Samples enter a vacuum chamber through a lid on top, and this flange is what the lid clamps to at every loading. The lid follows ISO 1609, size 63: 95 mm outside and 12 mm thick, a centring ring with a 70 mm lip that enters the bore, four claws that hook behind the flange between 80 and 90 mm, and, as an alternative, a loose bolt collar held by a round wire ring in the middle of the rim. From below comes a neck of 76.2 mm outside and 70.2 mm inside, ending 6 mm under the sealing face; the air holds the lid down with up to 700 N, and the joint to the neck must leave no gap on the vacuum side.

The claws decide how the neck is joined. Their groove, 2 mm deep, starts only 1.7 mm outside the neck's socket, so a weld bead behind the flange risks fouling them. The joint is a single seam inside the bore, 6 mm below the face, where a torch reaches it from above.

For that seam the flange has a 76.6 mm socket, 6 mm deep, and a 70.2 mm bore. The neck bottoms in the socket with the two bores flush, and the same bore takes the centring ring's lip with 0.2 mm of play and a 0.3 mm lead-in.

The piece is turned from 304L hollow bar. A round groove of 1.5 mm radius in the rim takes the wire ring, the claw groove is turned into the back, and the outer edges have 0.5 mm chamfers.

CAD program (build123d, mm):

```python
"""Top flange."""

from collections import namedtuple
from build123d import *

STOCK_PLAY = 0.4  # round a tube as drawn
Tube = namedtuple("Tube", "d wall play", defaults=[STOCK_PLAY])
TOP = Tube(76.2, 3)  # 3 inch tube, flush with its flange's bore
EDGE = 0.5  # chamfer on the rims
SMALL_EDGE = 0.3  # lead-in for the ISO-K centring ring
ISO = namedtuple("ISO", "d thick bore socket tube")
ISO63 = ISO(d=95, thick=12, bore=70.2, socket=6, tube=TOP)
RING_GROOVE_R = 1.5  # in the middle of the rim, for a bolt collar's retaining ring
CLAW_GROOVE_IN, CLAW_GROOVE_OUT, CLAW_GROOVE_DEPTH = 80, 90, 2
DOWN = (Align.CENTER, Align.CENTER, Align.MAX)


def socket_d(tube):
    return tube.d + tube.play


with BuildPart() as flange:
    Cylinder(ISO63.d / 2, ISO63.thick, align=DOWN)
    chamfer(flange.edges().filter_by(GeomType.CIRCLE), EDGE)
    with Locations(-Plane.XY.offset(-ISO63.thick)):  # tube socket and bore
        CounterBoreHole(ISO63.bore / 2, socket_d(TOP) / 2, ISO63.socket)
    chamfer(flange.faces().sort_by(Axis.Z)[-1].inner_wires()[0].edges(), SMALL_EDGE)
    with BuildSketch(Plane.XY.offset(-ISO63.thick)):  # claw groove
        Circle(CLAW_GROOVE_OUT / 2)
        Circle(CLAW_GROOVE_IN / 2, mode=Mode.SUBTRACT)
    extrude(amount=CLAW_GROOVE_DEPTH, mode=Mode.SUBTRACT)
    with Locations((0, 0, -ISO63.thick / 2)):  # retaining ring's groove
        Torus(ISO63.d / 2, RING_GROOVE_R, mode=Mode.SUBTRACT)

result = flange.part
```
